This piece turns on a welding robot's foot and carries the shoulder. Datum: vertical axis at floor level, x forward, z up.

- Below: ring face at z 146, 140 mm spigot 10 high, sixteen M8 from beneath on 172.
- Inside, in grease: 123 mm gear on the axis, z 172–184; 48 mm pinion at y 82.5, z 171–185; fixed 45 mm tube to z 203, with a 60 × 8 seal.
- First motor: above the pinion, face at z 226, shaft down; 95 spigot, four M8 on 115.
- Shoulder axis: along y at x 105, z 315. Reducer flange 186, seated at y −90; body 150 to y −72, then 124 to y −64; twelve M8 on 172.
- Second motor: same flange, face at y −46, body toward +y.
- Stop block: x 104, z 165; M8 at y ±15, ±29, 10 mm dowel, 10 kN.
- Two M8 lifting eyes; M6 threads for a lead bracket and cable clip.
- Gauge pin, 8 mm, along y at x 84, z 420: enters the lower arm when that stands upright, at its zero.
- Grease: M6 nipple into the gear room, M10 × 1 drain plug under the second motor.

Shoulder peak 1,380 N m. 300 a year.

One casting ties two crossing axes together, which a weldment would do only with much fitting. Ductile iron stands the shock of the stop and the pull of the lifting eyes. It is sand cast with cores, then milled.

The shoulder is a ring about 199 mm across, joined to the round foot by a broad web. The flange lies sunk in it. Peak torque puts 1,380 / (0.086 × 12) = 1.3 kN on each reducer screw. A 16 mm wall behind the reducer takes the second motor, whose body lies in an open cradle and can be drawn straight out.

The gear room is 130 mm across, 3.5 mm clear of the large gear, under an 11 mm roof that holds the tube's seal. A tower with a 54 mm bore houses the pinion and ends in a 104 mm square pad, 16 mm thick, for the first motor. The lifting eyes seat on milled bosses, and the stop block on a milled pad.

The model, in build123d:

```python
"""Turret."""

import functools
import math
from typing import NamedTuple
from build123d import *

J2_X, J2_Z = 105, 315  # shoulder, from the foot of J1
X, Y, Z = Vector(1, 0, 0), Vector(0, 1, 0), Vector(0, 0, 1)
DRAFT = 0.027  # taper of cast walls, 1.5 degrees
STOCK = 3  # on cast faces that are machined
TIGHT = 0.02  # in the seat of a pressed ring or pin
LEAD = 0.5  # lead-in chamfer
PITCH = {2.5: 0.45, 3: 0.5, 4: 0.7, 5: 0.8, 6: 1, 8: 1.25, 10: 1, 12: 1.75}  # M10 is the fine thread of the grease plugs
CLEARANCE = {2.5: 2.9, 3: 3.4, 4: 4.5, 5: 5.5, 6: 6.6, 8: 9, 12: 14}
COUNTERBORE = {3: 6.5, 4: 8, 5: 10, 6: 11, 8: 15}
POINT = math.tan(math.radians(20))  # of a 140 degree drill


def across(y):
    return Plane.XZ.offset(-y)


def level(z):
    return Plane.XY.offset(z)


def facing(at, way, x=None):
    """A place at a point, its z along way."""
    return Plane(origin=at, z_dir=way, x_dir=x or (Y if abs(Vector(way).X) > 0.9 else X)).location


def circle(pcd, angles, z=0):
    """Points on a bolt circle; angles is a list of degrees, or (count, first angle)."""
    if isinstance(angles, tuple):
        angles = [angles[1] + 360 * k / angles[0] for k in range(angles[0])]
    return [Vector(pcd / 2 * math.cos(math.radians(a)), pcd / 2 * math.sin(math.radians(a)), z) for a in angles]


def rounded(corners):
    """The circles that round the corners (u, v, radius) of an anticlockwise outline; hollow corners get a negative radius."""
    circles = []
    for before, (u, v, r), after in zip(corners[-1:] + corners[:-1], corners, corners[1:] + corners[:1]):
        a, b = (Vector(p[0] - u, p[1] - v).normalized() for p in (before, after))
        centre = Vector(u, v) + (a + b) * (r / abs(a.cross(b).Z))
        circles.append((centre.X, centre.Y, math.copysign(r, b.cross(a).Z)))
    return circles


def oblong(u0, u1, v0, v1, r):
    return rounded([(u0, v0, r), (u1, v0, r), (u1, v1, r), (u0, v1, r)])


def centred(width, height, r, u=0, v=0):
    return oblong(u - width / 2, u + width / 2, v - height / 2, v + height / 2, r)


def wrap(circles, inset=0):
    """The outline that runs anticlockwise round the circles (u, v, radius) like a belt, drawn in by inset."""
    circles = [(Vector(u, v), r - inset) for u, v, r in circles]
    if len(circles) == 1:
        return Wire.make_circle(circles[0][1], Plane(circles[0][0]))
    normals = []
    for (a, ra), (b, rb) in zip(circles, circles[1:] + circles[:1]):
        normals.append(math.atan2((b - a).Y, (b - a).X) - math.acos((ra - rb) / (b - a).length))
    on = lambda k, angle: circles[k][0] + Vector(math.cos(angle), math.sin(angle)) * circles[k][1]
    edges = []
    for k, (_, r) in enumerate(circles):
        start, end = normals[k - 1], normals[k]
        sweep = (end - start) % math.tau if r > 0 else -((start - end) % math.tau)
        if abs(r) > 1e-6:
            edges.append(Edge.make_three_point_arc(on(k, start), on(k, start + sweep / 2), on(k, end)))
        edges.append(Edge.make_line(on(k, end), on((k + 1) % len(circles), end)))
    return Wire(edges)


def slab(circles, plane, a, b, inset=0):
    """The outline, carried straight from plane(a) to plane(b)."""
    return Solid.extrude(plane(a) * Face(wrap(circles, inset)), plane(b).origin - plane(a).origin)


def blend(plane, *levels):
    """A ruled loft through levels (height, outline, inset)."""
    return Solid.make_loft([plane(h) * wrap(circles, inset) for h, circles, inset in levels], ruled=True)


def drafted(circles, plane, parting, *ends, edge=0):
    """The outline at the parting, tapering to one end or both, where its edge is broken by edge."""
    levels = [(parting, circles, 0)]
    for end in ends:
        near = end - math.copysign(edge, end - parting)
        taper = abs(near - parting) * DRAFT
        levels += [(near, circles, taper)] + [((near + 2 * end) / 3, circles, taper + 0.35 * edge), (end, circles, taper + edge)] * bool(edge)
    return blend(plane, *sorted(levels, key=lambda row: row[0]))


def rod(d, a, b):
    return Solid.make_cylinder(d / 2, (Vector(b) - Vector(a)).length, Plane(origin=a, z_dir=Vector(b) - Vector(a)))


def block(x0, x1, y0, y1, z0, z1):
    return Solid.make_box(x1 - x0, y1 - y0, z1 - z0, Plane((x0, y0, z0)))


def wedge(*points):
    return ConvexPolyhedron(points, mode=Mode.PRIVATE)


def chamfered(profile):
    """The corners (radius, z) of a half section that is given as (diameter, z) or (diameter, z, chamfer)."""
    points = [Vector(p[0] / 2, p[1]) for p in profile]
    corners = []
    for k, (p, given) in enumerate(zip(points, profile)):
        if len(given) > 2 and given[2]:
            corners += [p + (q - p).normalized() * given[2] for q in (points[k - 1], points[(k + 1) % len(points)])]
        else:
            corners.append(p)
    return [(p.X, p.Y) for p in corners]


def turned(profile, at=Location()):
    """The half section, revolved about z."""
    section = Face(Wire.make_polygon([(r, 0, z) for r, z in chamfered(profile)]))
    return at * Solid.revolve(section, 360, Axis.Z)


def cut(*solids):
    add(list(solids), mode=Mode.SUBTRACT)


class Bore(NamedTuple):
    """Steps (diameter, depth) from a mouth inward along way; a third number is the lead-in of a step that fits."""

    at: Vector
    way: Vector
    steps: list

    def solid(self):
        profile, top = [(0, 0)], 0
        for d, depth, *lead in self.steps:
            profile += [(d + 2 * lead[0], top), (d, top + lead[0])] if lead and lead[0] else [(d, top)]
            profile.append((d, depth))
            top = depth
        return turned(profile + [(0, top)], facing(self.at, self.way))


class Drilling(NamedTuple):
    """A hole from its mouth along way: plain, tapped or reamed to depth, with a counterbore sink deep."""

    at: Vector
    way: Vector
    d: float
    depth: float
    kind: str = "plain"
    through: bool = True
    sink_d: float = 0
    sink: float = 0

    @property
    def pilot(self):
        return {"plain": self.d, "tapped": round(self.d - PITCH.get(self.d, 0) + 0.01, 1), "reamed": round(self.d - 0.2, 1)}[self.kind]

    @property
    def drilled(self):
        return self.depth + (0 if self.through else {"plain": 0, "tapped": 2.5 * PITCH.get(self.d, 0), "reamed": 1}[self.kind])

    def solid(self):
        profile = [(0, 0)] + ([(self.sink_d, 0), (self.sink_d, self.sink), (self.d, self.sink)] if self.sink else [(self.d, 0)]) + [(self.d, self.depth)]
        if self.drilled > self.depth:
            profile += [(self.pilot, self.depth), (self.pilot, self.drilled)]
        return turned(profile + [(0, self.drilled + (0 if self.through else self.pilot / 2 * POINT))], facing(self.at, self.way))


class Screws(NamedTuple):
    """Like screws: the points under their heads, the way they go in, their size, and the grip that they pass before the thread."""

    points: list
    way: Vector
    d: int
    length: int
    grip: float

    def on(self, place):
        return self._replace(points=[(place * Pos(p)).position for p in self.points], way=(place * Pos(self.way)).position - place.position)

    def places(self, frame=Location()):
        return [frame * facing(p, -self.way) for p in self.points]

    def clear(self, sink=0, start=0, end=None):
        """Clearance holes from start to end of the grip; sink: the depth of a counterbore for the head."""
        depth = (end or self.grip) - start + sink
        return [Drilling(Vector(p) + self.way * (start - sink), self.way, CLEARANCE[self.d], depth, sink_d=COUNTERBORE[self.d] if sink else 0, sink=sink) for p in self.points]

    def tapped(self, through=0):
        """Their threads: blind, or through a wall of that thickness."""
        depth = through or math.ceil(self.length - self.grip + 1.5 * PITCH[self.d])
        return [Drilling(Vector(p) + self.way * self.grip, self.way, self.d, depth, "tapped", bool(through)) for p in self.points]


class Dowels(NamedTuple):
    """Like pins across a joint face: the points where they cross it, and the way into the piece that they are pressed in, by half their length."""

    points: list
    way: Vector
    d: int
    length: int

    on = Screws.on

    def places(self, frame=Location()):
        return [frame * facing(p - self.way * (self.length / 2), self.way) for p in self.points]

    def seats(self):
        return [Drilling(p, self.way, self.d - TIGHT, self.length / 2, "reamed", False) for p in self.points]

    def mates(self, through=0):
        """The sliding holes in the other piece: blind, or through a wall of that thickness."""
        return [Drilling(p, -self.way, self.d + 0.02, through or self.length / 2 + 0.5, "reamed", bool(through)) for p in self.points]


def machine(*features):
    """Cuts bores, holes and recesses from the piece in hand."""
    cut(*(feature.solid() for feature in features))


class Cycloidal(NamedTuple):
    """An RV type reducer; z runs from its output face toward the motor."""

    flange: int
    pcd: int
    body: int
    carrier: int
    flange_from: int
    flange_to: int
    case_to: int
    length: int
    motor_at: int
    rows: tuple  # output screws: (bolt circle, angles within a group)
    pins: tuple  # output dowel: bolt circle, angle from the middle of a group, diameter, length
    pilot: int
    cranks: tuple  # their circle, the pocket at each one's end, and bore and cord of the O-ring that keeps its grease from the screws


class Servo(NamedTuple):
    """An AC servo motor with brake and encoder; its shaft points along z from the flange face."""

    square: int
    flange: int
    spigot: int
    pcd: int
    screw: int
    stator: int
    brake: int
    encoder: int
    shaft: int
    reach: int


RV60 = Cycloidal(186, 172, 150, 124, 24, 40, 58, 66, 84, ((82, (-20, 0, 20)), (54, (-16, 16))), (106, 0, 8, 20), 40, (83, 20, 23, 2))
RV50C = RV60._replace(rows=((100, (-34, -17, 0, 17, 34)),), pins=(74, 8.5, 8, 20), pilot=56, cranks=(90, 20, 23, 2))  # hollow, for J1
SERVO_100 = Servo(100, 10, 95, 115, 8, 104, 36, 20, 19, 45)
SPIGOT = 3  # length of a motor's or reducer's spigot


def case_screws(rv, angles, d, length, extra=0):
    return Screws(circle(rv.pcd, angles, rv.flange_from), Z, d, length, rv.flange_to - rv.flange_from + extra)


def motor_screws(servo, length):
    return Screws(circle(servo.pcd, (4, 45), -servo.flange), Z, servo.screw, length, servo.flange)


def motor_on(rv):
    return Pos(0, 0, rv.motor_at) * Rot(0, 180, 0)


J1_Z = 84  # output face of the reducer
J1_AT = Pos(0, 0, J1_Z)
J1_RING_TOP = 146
J1_BOSS = 140
J1_MODULE = 1.5
J1_TEETH = 80
J1_PINION_TEETH = 30
J1_CENTRES = J1_MODULE * (J1_TEETH + J1_PINION_TEETH) / 2
J1_TUBE_BORE = 40
J1_TUBE_D = 45
J1_SEAL = (60, 8)
GEAR_CASE_D, GEAR_ROOM_D, GEAR_ROOM_TOP, ROOF, J1_SPIGOT_L = 150, 130, 187, 198, 10
TOWER_D, PINION_ROOM_D, PINION_FLOOR, J1_PAD, J1_PAD_T, J1_PAD_Z = 74, 54, 169, 104, 16, 226
J1_MOTOR_AT = Pos(0, J1_CENTRES, J1_PAD_Z) * Rot(0, 0, 90) * Rot(0, 180, 0)
J1_NIPPLE = Vector(42, -26, ROOF)
J1_CASE = case_screws(RV50C, (16, 0), 8, 50, J1_RING_TOP - J1_Z - RV50C.flange_to)
BIG_MOTOR = motor_screws(SERVO_100, 25)
PLATE_T = 4.76
TURRET_D, TURRET_TOP, SHOULDER_D, SHOULDER_BACK, CRADLE_WALL = 192, 172, 198, -53, 14
J2_Y = -130  # output face of the reducer
J2_AT = facing((J2_X, J2_Y, J2_Z), Y)
J2_FACE, MOTOR_SEAT_D = J2_Y + RV60.flange_from, 142
J2_MOTOR_AT = J2_AT * motor_on(RV60) * Rot(0, 0, 180)
J2_CASE = case_screws(RV60, (12, 15), 8, 30)
EYES = [facing((17, -98, 159), -Y, Z), facing((0, 138, 200), Y, Z)]  # the far sling passes outside the J1 motor
EYE_BOSS_D, EYE_STOCK = 27, 2  # each eye bolt seats on the milled end of a boss
STOP_X, STOP_Z, STOP_T, STOP_HALF = 104, 165, 16, 37
STOP_SCREWS = Screws([Vector(STOP_X + STOP_T, y, STOP_Z) for y in (-29, -15, 15, 29)], -X, 8, 30, STOP_T)
STOP_DOWEL = Dowels([Vector(STOP_X, 0, STOP_Z)], -X, 10, 24)
LUG_HOLE, GAUGE_D = Vector(84, -98, 420), 8  # at the zero of J2 a gauge pin goes through it into the lower arm
J2_DRAIN_AT = facing((J2_X, SHOULDER_BACK, J2_Z - 58), Y)  # under the motor, at the bottom of the grease room
POST_AT = facing((-84, -50, ROOF), Z)  # bracket for the welding leads
POST_SCREWS = Screws([Vector(10, v, PLATE_T) for v in (16, 48)], -Z, 6, 14, PLATE_T)
CLAMP_AT = facing((-8, -86, 204), -Y, X - Z * 0.25)


def eye_seat(eye):
    """What is milled off the boss of an eye bolt."""
    return eye * rod(EYE_BOSS_D + 2, (0, 0, 0), (0, 0, EYE_STOCK + 1))


def turret_web(toe, grow=0):
    return [(-34, 166, 8), (toe - 7, 158, 7), (J2_X, J2_Z, SHOULDER_D / 2 + grow)]


@functools.cache
def gear_case():
    """The roof over the J1 gears, the tower of their motor, and the pad for the lead bracket"""
    under_pad = J1_PAD_Z - J1_PAD_T
    with BuildPart() as case:
        add(turned([(0, TURRET_TOP - 8), (GEAR_CASE_D, TURRET_TOP - 8), (GEAR_CASE_D, ROOF, 9), (0, ROOF)]))
        add(slab(oblong(-88, -40, SHOULDER_BACK, 17, 8), level, TURRET_TOP - 8, ROOF))
        add(turned([(0, PINION_FLOOR - 13), (TOWER_D - 10, PINION_FLOOR - 9), (TOWER_D, PINION_FLOOR - 3), (TOWER_D, under_pad - 10), (TOWER_D + 20, under_pad), (0, under_pad)], Pos(0, J1_CENTRES)))
        add(slab(centred(J1_PAD, J1_PAD, 12, 0, J1_CENTRES), level, under_pad, J1_PAD_Z + STOCK))
        add(EYES[1] * rod(EYE_BOSS_D, (0, 0, EYE_STOCK), (0, 0, -28)))
    return case.part


@functools.cache
def turret_skin():
    foot, r = J1_RING_TOP, TURRET_D / 2
    with BuildPart() as skin:
        add(turned([(0, foot - 6), (J1_BOSS - 10, foot - 6), (TURRET_D, foot - 2), (TURRET_D, TURRET_TOP - 6), (TURRET_D - 10, TURRET_TOP), (0, TURRET_TOP + 3)]))
        add(blend(across, (-70, turret_web(64, -0.6), 0), (-50, turret_web(80, 1.2), 0), (0, turret_web(r, 2.6), 0), (8, turret_web(r - 1, 2.3), 0.3)))
        add(drafted([(J2_X, J2_Z, SHOULDER_D / 2 + 0.6)], across, -54, J2_FACE - STOCK))
        add(wedge((60, -69, 156), (48, -69, 166), (128, -104, 223), (143, -104, 227), (172, -69, 247), (108, -69, 230)))  # rib under the shoulder
        add(drafted(rounded([(-24, 162, 5), (44, 162, 5), (62, 188, 5), (-24, 188, 5)]), across, -66, -88, edge=3))
        add(drafted(rounded([(-22, 180, 5), (56, 180, 5), (94, 232, 5), (-22, 232, 5)]), across, -66, -80, edge=3))
        add(drafted([(CLAMP_AT.position.X, CLAMP_AT.position.Z, 12)], across, -66, CLAMP_AT.position.Y))
        add(drafted(oblong(65, 103, 400, 430, 4), across, SHOULDER_BACK + 2, LUG_HOLE.Y, edge=1.5))
        add(drafted(oblong(76, STOP_X + STOCK, STOP_Z - 13, STOP_Z + 13, 4), across, 0, -STOP_HALF - 2, STOP_HALF + 2))  # pad for the stop
        add(drafted([(EYES[0].position.X, EYES[0].position.Z, EYE_BOSS_D / 2)], across, 0, EYES[0].position.Y - EYE_STOCK))  # boss for the eye bolt
        add(gear_case())
    return skin.part


@functools.cache
def turret_room():
    """The place of both motors, and the room of the J1 gears."""
    with BuildPart() as room:
        add(slab([(-100, TURRET_TOP + 8, 8), (84, TURRET_TOP + 8, 8), (J2_X, J2_Z, SHOULDER_D / 2 - CRADLE_WALL), (-100, 420, 8)], across, SHOULDER_BACK, 110))
        add(wedge(*[(x, y, z) for x in (-100, 215) for y, z in ((SHOULDER_BACK, 440), (SHOULDER_BACK, 378), (-22, 330), (110, 318), (110, 440))]))
        add(wedge(*[(x, y, z) for x, y in ((148, 10), (215, -26), (215, 20), (148, 20)) for z in (205, 440)]))
        cut(gear_case())
        add([rod(GEAR_ROOM_D, Z * (J1_RING_TOP - 25), Z * GEAR_ROOM_TOP), rod(J1_TUBE_BORE, Z * GEAR_ROOM_TOP, Z * ROOF)])
        add(rod(PINION_ROOM_D, (0, J1_CENTRES, PINION_FLOOR), (0, J1_CENTRES, J1_PAD_Z + STOCK)))
        cut(slab(oblong(J2_X - 52, J2_X + 52, J2_Z - 52, J2_Z + 52, 12), across, SHOULDER_BACK - 1, J2_Y + RV60.motor_at + STOCK))
    return room.part


@functools.cache
def turret_recess():
    """The reducer's bore as cast."""
    steps = [(RV60.flange - 4, J2_FACE - 10), (RV60.flange - 6, -93), (RV60.body - 5, -93), (RV60.body - 7, -73), (RV60.carrier, -73), (RV60.carrier - 2, -65), (89, -65), (87, -42)]
    return turned([(0, steps[0][1]), *steps, (0, -42)], facing((J2_X, 0, J2_Z), Y))


def reducer_bore(rv, servo, at, sunk):
    """The seat of a cycloidal reducer and its motor; sunk: the reducer's flange lies in it too."""
    mouth = rv.flange_from if sunk else rv.flange_to
    steps = [(rv.flange + 2, rv.flange_to - mouth)] * sunk + [(rv.body, rv.case_to + 2 - mouth, 1), (rv.carrier + 4, rv.length + 2 - mouth), (servo.spigot, rv.motor_at - mouth, 0)]
    return Bore((at * Pos(0, 0, mouth)).position, Y, steps)


TURRET_BORES = [
    reducer_bore(RV60, SERVO_100, J2_AT, True),
    Bore(Z * J1_RING_TOP, Z, [(J1_BOSS, J1_SPIGOT_L + 1, 1)]),
    Bore(Z * GEAR_ROOM_TOP, Z, [(J1_SEAL[0], J1_SEAL[1], LEAD), (J1_TUBE_D + 3, ROOF + 1 - GEAR_ROOM_TOP)]),
    Bore(J1_MOTOR_AT.position, -Z, [(SERVO_100.spigot, SPIGOT + 1, LEAD)]),
]
OPEN_HOLES = (2, 6, 7)  # three of the foot's threads go through, and hold it on the mill
FOOT_HOLES = [J1_CASE.on(J1_AT).tapped((TURRET_TOP - J1_RING_TOP) * (k in OPEN_HOLES))[k] for k in range(len(J1_CASE.points))]
TURRET_HOLES = [
    *FOOT_HOLES,
    *J2_CASE.on(J2_AT).tapped(),
    *BIG_MOTOR.on(J1_MOTOR_AT).tapped(J1_PAD_T),
    Drilling(LUG_HOLE, Y, GAUGE_D, SHOULDER_BACK - LUG_HOLE.Y, "reamed"),
]
J2_MOTOR_HOLES = BIG_MOTOR.on(J2_MOTOR_AT).tapped(RV60.motor_at - RV60.length - 2)
STOP_DOWEL_SEAT = Drilling(STOP_DOWEL.points[0], STOP_DOWEL.way, STOP_DOWEL.d - TIGHT, STOP_DOWEL.length / 2, through=False)  # reamed to the bottom
TURRET_SIDE_HOLES = [
    *STOP_SCREWS.tapped(),
    *POST_SCREWS.on(POST_AT).tapped(),
    Drilling(J1_NIPPLE, -Z, 6, ROOF - GEAR_ROOM_TOP, "tapped"),
    *[Drilling(eye.position, -Plane(eye).z_dir, 8, 15, "tapped", False) for eye in EYES],
    Drilling(J2_DRAIN_AT.position, -Y, 10, SHOULDER_BACK - J2_Y - RV60.length - 2, "tapped"),
    Drilling(CLAMP_AT.position, Y, 6, 12, "tapped", False),
]

with BuildPart() as turret:
    add(turret_skin())
    cut(turret_room())
    cut(turret_recess())
    cut(block(-110, 110, -110, 110, 120, J1_RING_TOP))  # foot
    cut(block(-10, 220, -120, J2_FACE, 200, 430))  # rim of the shoulder
    cut(J2_MOTOR_AT * rod(MOTOR_SEAT_D, (0, 0, 0), (0, 0, -10)))
    cut(block(STOP_X, STOP_X + 30, -60, 60, STOP_Z - 16, STOP_Z + 15))  # seat of the stop
    cut(slab(centred(J1_PAD + 2, J1_PAD + 2, 1, 0, J1_CENTRES), level, J1_PAD_Z, J1_PAD_Z + 5))  # seat of the J1 motor
    cut(*[eye_seat(eye) for eye in EYES])
    machine(*TURRET_BORES, *TURRET_HOLES, *J2_MOTOR_HOLES, *TURRET_SIDE_HOLES, STOP_DOWEL_SEAT)

result = turret.part
```
